An upright servo motor drives a robot's first joint by a toothed belt. It needs a mounting that lets the fitter tension the belt by shifting the motor 1.5 mm each way. 60 a year.

Datum: the motor's axis, x toward the joint, in mm.
- Motor: 60 square flange, pilot 50 across and 2.5 high, four holes for M5 on a 70 circle at 45°, ears 7 thick. Its M5 x 12 screws come from below.
- Casting: two bosses 13 across with M5 threads facing down, at x −7, y ±41. These screws must be reached from below, past the motor.
- The pulley starts 2.5 above the bosses' faces.
- Casting walls: 39 away on the side of −x, 67 to each side.

The belt pulls the motor toward the joint with up to 250 N.

The motor's ears have plain holes, so the threads must be in the plate. M5 x 12 screws through 7 mm ears leave 5 mm, and that sets the thickness: 5 mm of S235, six turns of thread in steel. In aluminium I wouldn't trust so short a thread.

The outline is laser cut: a 61 mm square round the motor with an ear on each side, 96 mm over all. The ears put the boss screws beside the motor, where a key gets past it from below. Their slots are 5.5 mm wide and allow 1.5 mm each way along x, so the belt goes on slack and is tensioned by sliding the plate.

Friction holds the setting. Two M5 screws at about 4 kN each give 2·4,000·0.15 = 1.2 kN against the belt's 250 N.

The 50.2 mm hole centres the motor on its pilot. The four M5 holes are drilled and tapped after cutting.

The model, in build123d:

```python
"""J1 motor plate."""

import math
from collections import namedtuple
from functools import cache
from build123d import *

CLEAR = {3: 3.4, 4: 4.5, 5: 5.5, 6: 6.6, 8: 9, 10: 11}
Servo = namedtuple("Servo", "watts flange length pilot pcd m ear shaft shaft_l key_l grams")
SERVO_400 = Servo(400, 60, 126, 50, 70, 5, 7, 14, 30, 20, 1700)
Plate = namedtuple("Plate", "servo t m ears")
PLATE_J1 = Plate(SERVO_400, 5, 5, ((-7, -41), (-7, 41)))  # its screws lie beside the motor
TENSION = 1.5  # each way in the ears' slots
ADD, CUT = Mode.ADD, Mode.SUBTRACT


def sin(degrees):
    return math.sin(math.radians(degrees))


def cos(degrees):
    return math.cos(math.radians(degrees))


def circle_of(pcd, count, start=0):
    return [(pcd / 2 * cos(start + 360 * k / count), pcd / 2 * sin(start + 360 * k / count)) for k in range(count)]


def spread(place, points, z=0):
    return [place * Pos(x, y, z) for x, y in points]


def outline(*corners):
    """A sketch through corners (x, y) or (x, y, radius)."""
    points = [c[:2] for c in corners]
    if sum(a[0] * b[1] - a[1] * b[0] for a, b in zip(points, points[1:] + points[:1])) < 0:
        points.reverse()
    with BuildSketch() as shape:
        Polygon(*points, align=None)
        for x, y, *radius in corners:
            if radius and radius[0]:
                fillet(shape.vertices().sort_by_distance((x, y, 0))[0], radius[0])
    return shape.sketch


def panel(x0, x1, y0, y1, radius=0):
    return outline((x0, y0, radius), (x1, y0, radius), (x1, y1, radius), (x0, y1, radius))


def rod(d, z0, z1, mode=ADD):
    add(Solid.make_cylinder(d / 2, abs(z1 - z0), Plane((0, 0, min(z0, z1)))), mode=mode)


def bore(d, z0, z1):
    rod(d, z0, z1, CUT)


def drilled(places, d, depth):
    with Locations(*places):
        bore(d, 0, -depth)


HERE = Pos()


def plate_plan(plate):
    half, r = plate.servo.flange / 2 + 0.5, plate.m + 2
    with BuildSketch() as plan:
        add(panel(-half, half, -half, half, 3))
        for x, y in plate.ears:
            if y:
                add(panel(x - r - TENSION - 14, x + r + TENSION, *sorted((math.copysign(half - 12, y), y + math.copysign(r, y))), r - 1))
            else:
                add(panel(*sorted((0, x + math.copysign(r + TENSION - 1, x))), -r - 3, r + 3, r - 1))
        Circle((plate.servo.pilot + 0.2) / 2, mode=CUT)
        with Locations(*plate.ears):
            SlotCenterToCenter(2 * TENSION, CLEAR[plate.m], mode=CUT)
    return plan.sketch


@cache
def make_motor_plate(plate):
    with BuildPart() as part:
        extrude(plate_plan(plate), plate.t)
        drilled(spread(HERE, circle_of(plate.servo.pcd, 4, 45), plate.t), plate.servo.m, plate.t)
    return part.part


result = make_motor_plate(PLATE_J1)
```
